An industrial socket may be switched on only with a plug in it, so this sliding part must stand in the way of a locking bolt until the plug's shroud pushes it back. Measured from the socket's axis and mouth, the shroud runs in the gap between radii of 25.9 and 32.65 mm and enters 45 mm deep; below it a keyway, 7.6 mm wide at the mouth and slightly narrower inside, reaches 39.6 mm down, and the bolt crosses this sideways at 26 to 30 mm depth and 33 to 38 mm below the axis, with up to 220 N if the knob is forced. The socket's floor lies 46 to 48.5 mm deep and has a T-shaped opening for the part: 13.4 × 4.8 mm, centred 29 mm down, with a slot 6.8 mm wide that runs on to 39 mm down. Behind the floor is a pocket 17.4 × 13.2 mm and 30 mm deep, centred 32.8 mm down, with a 3.3 mm pin at 30.6 mm that guides a spring of 4.6 mm outside diameter. Water and dust get in; 30,000 are needed a year.

The part has to be pushed by the shroud yet block a bolt in the keyway below it, so its section is a T. The bar, 13 mm wide, lies in the shroud's path, and the stem, 6.4 mm wide at its root, stands in the keyway.

At rest its front stands 18 mm behind the mouth, well ahead of the bolt. A full plug pushes it 45 − 18 = 27 mm, and the pocket allows 28 mm once the 2 mm lugs are taken off. Those lugs, 16.2 mm wide, catch behind the socket's floor and stop it going forward.

A bore from the rear takes the spring for 30 mm of the 32.5 mm length. A second, smaller bore cores the stem. The web left between them takes the bolt's push of 220 N.

Acetal slides without grease and hardly swells in water, which would jam a close fit. The part is injection moulded in a straight pull, with 0.6° of draft.

CAD program (OpenSCAD, mm):

```openscad
// Plunger. The origin is on the spring's axis, 30.6 mm below the socket's axis, at the part's rear,
// which at rest is 50.5 mm behind the mouth; z points to the mouth and y up to the socket's axis.

$fn = 96;

DRAFT = 0.6;
WALL = 2.5;
DEPTH = 46;
REAR = -DEPTH - WALL;
PLUNGER_Z = -18;
PLUNGER_LUG = 2;
PLUNGER_L = PLUNGER_Z - REAR + PLUNGER_LUG;
eps = 0.01;

// A round that narrows upwards from radius r at z = 0; below carries its taper on under z = 0.
module drafted_round(r, h, below = 0) {
    translate([0, 0, -below])
        cylinder(h = h + below, r1 = r + below * tan(DRAFT), r2 = r - h * tan(DRAFT));
}

// A centred block that narrows upwards from size at z = 0.
module drafted_block(size, h) {
    inset = 2 * h * tan(DRAFT);
    linear_extrude(height = h, scale = [1 - inset / size[0], 1 - inset / size[1]])
        square(size, center = true);
}

// The plunger's body: a bar under the plug's shroud and a stem in the keyway.
module tee() {
    translate([0, 1.6, 0])
        drafted_block([13, 4.4], PLUNGER_L);
    hull()
        for (y = [0, -5])
            translate([0, y, 0])
                drafted_round(3.2, PLUNGER_L);
}

difference() {
    union() {
        tee();
        // stop lugs
        translate([-16.2 / 2, 1.4 - 3.6 / 2, 0])
            cube([16.2, 3.6, PLUNGER_LUG]);
    }
    // spring bore and coring; the web between them takes the bolt's thrust
    drafted_round(2.7, PLUNGER_L - WALL, eps);
    translate([0, -5.3, 0])
        drafted_round(1.6, PLUNGER_L - WALL, eps);
}
```
